Closes the underside of a rover's folded body and carries its battery. Datum: centre of the body, level with the lower edges of its side walls; x forward, y left, z up, mm.
- Side walls 148.5 apart inside, with M3 clearance holes at x ±76, z 7.5. A wheel bump pulls a wall outward there with about 41 N.
- Gearboxes against the walls, 37 diameter, centred at x ±101, z 19.5. Spare motors may have 38 at z 12.5.
- Battery 69 x 56 x 19, 0.15 kg, centred at y -41; its strap needs M3 threads at x ±44.5.
- A circuit board above x ±52, y -8 to 68, needs air. Its battery plug, at x 38, y -1, and the fuse beside it must be reached from below.
- The floor is 42.5 below; keep 35 clear.
- Leads lie on it. 600 a year.

The tray works as a tie between the two walls as well as a floor, so I fold it from 1.2 mm galvanised sheet with all four edges up. It is laser cut, bent and tumbled, because leads touch its edges.

It is 148.4 mm wide, a close sliding fit between the walls. The side flanges stand 24 mm high and take clinch nuts at the wall holes, so the screws go in from outside and nothing has to be held inside. The flanges run on past their bends to x ±81.5. That centres the tray between the gearboxes with 1 mm of play, and still clears a 38 mm gearbox by 0.5 mm. The end lips are only 7 mm high.

Three slots of 100 x 6 mm lie under the board for air. A 44 x 24 mm hatch opens under plug and fuse, so the battery is disconnected before the tray comes off. Under the battery the sheet stays whole.

The model, in CadQuery:

```python
"""Tray. Carries the battery, covers the board, and closes the body to a box between the motors."""

import math

import cadquery as cq

SHEET = 1.2
BEND = 1.2  # inside radius of every bend
RELIEF = 0.6  # a bend stops this short of the corner
BODY_W = 151
TRAY_L = 164  # its ends also clear the 38 mm gearbox of a centre-shaft motor
TRAY_W = BODY_W - 2 * SHEET - 0.2  # between the coated side walls
TRAY_SIDE = 24  # height of the flanges that tie the side walls together
TRAY_LIP = 7  # and of those at its ends
TRAY_TAB = 2.5  # the side flanges run on past their bends, and centre the tray between the gearboxes
TRAY_SCREW_X = 76  # beside the gearboxes, behind the wheels
TRAY_SCREW_H = 7.5
TRAY_CORNER = 4
TRAY_VENT = (100, 6)
TRAY_VENT_PITCH = 12
TRAY_VENT_Y = 42
HATCH = (44, 24)  # opening under the fuse and the battery's plug
HATCH_AT = (29, 3)
CLINCH_HOLE = 4.2
BATTERY_Y = -41
STRAP_SCREWS = 89


def row(pitch, count):
    return [(i - (count - 1) / 2) * pitch for i in range(count)]


STRAP_HOLES = [(x, BATTERY_Y) for x in row(STRAP_SCREWS, 2)]

bend = BEND + SHEET


def flange(reach, width, wall_width, height, corner):
    """A bend and its wall, rising from a bottom face at z = 0, with its outside at x = reach."""
    x, z = reach - bend, bend  # centre of the bend
    diagonal = math.sqrt(0.5)
    folded = (
        cq.Workplane("XZ")
        .moveTo(x, 0)
        .threePointArc((x + bend * diagonal, z - bend * diagonal), (reach, z))
        .lineTo(reach - SHEET, z)
        .threePointArc((x + BEND * diagonal, z - BEND * diagonal), (x, SHEET))
        .close()
        .extrude(width / 2, both=True)
    )
    wall = (
        cq.Workplane("YZ", origin=(reach - SHEET, 0, 0))
        .center(0, (bend + height) / 2)
        .rect(wall_width, height - bend)
        .extrude(SHEET)
        .edges("|X and >Z")
        .fillet(corner)
    )
    return folded.union(wall)


def flat_panel(length, width):
    """The flat between four bends, with its corner reliefs."""
    x, y = (length - RELIEF) / 2, (width - RELIEF) / 2
    return (
        cq.Workplane("XY")
        .rect(length, width - 2 * RELIEF)
        .extrude(SHEET)
        .union(cq.Workplane("XY").rect(length - 2 * RELIEF, width).extrude(SHEET))
        .edges("|Z")
        .edges(cq.selectors.BoxSelector((-x, -y, -1), (x, y, SHEET + 1)))
        .fillet(0.5)
    )


side, end = TRAY_L - 2 * (bend + RELIEF), TRAY_W - 2 * (bend + RELIEF)
side_flange = flange(TRAY_W / 2, side, side + 2 * TRAY_TAB, TRAY_SIDE, TRAY_CORNER)
lip = flange(TRAY_L / 2, end, end, TRAY_LIP, TRAY_CORNER / 2)
hatch = (
    cq.Workplane("XY", origin=(*HATCH_AT, 0))
    .rect(*HATCH)
    .extrude(SHEET)
    .edges("|Z")
    .fillet(TRAY_CORNER)
)
screw_holes = (
    cq.Workplane("XZ")
    .pushPoints([(-TRAY_SCREW_X, TRAY_SCREW_H), (TRAY_SCREW_X, TRAY_SCREW_H)])
    .circle(CLINCH_HOLE / 2)
    .extrude(TRAY_W, both=True)
)

tray = (
    flat_panel(TRAY_L - 2 * bend, TRAY_W - 2 * bend)
    .faces(">Z")
    .workplane(origin=(0, 0, 0))
    .pushPoints(STRAP_HOLES)
    .circle(CLINCH_HOLE / 2)
    .cutThruAll()
    .pushPoints([(0, TRAY_VENT_Y + y) for y in row(TRAY_VENT_PITCH, 3)])  # air to the board
    .slot2D(*TRAY_VENT)
    .cutThruAll()
    .cut(hatch)
)
for angle in (0, 180):
    tray = tray.union(lip.rotate((0, 0, 0), (0, 0, 1), angle))
    tray = tray.union(side_flange.rotate((0, 0, 0), (0, 0, 1), angle + 90))

result = tray.cut(screw_holes)
```
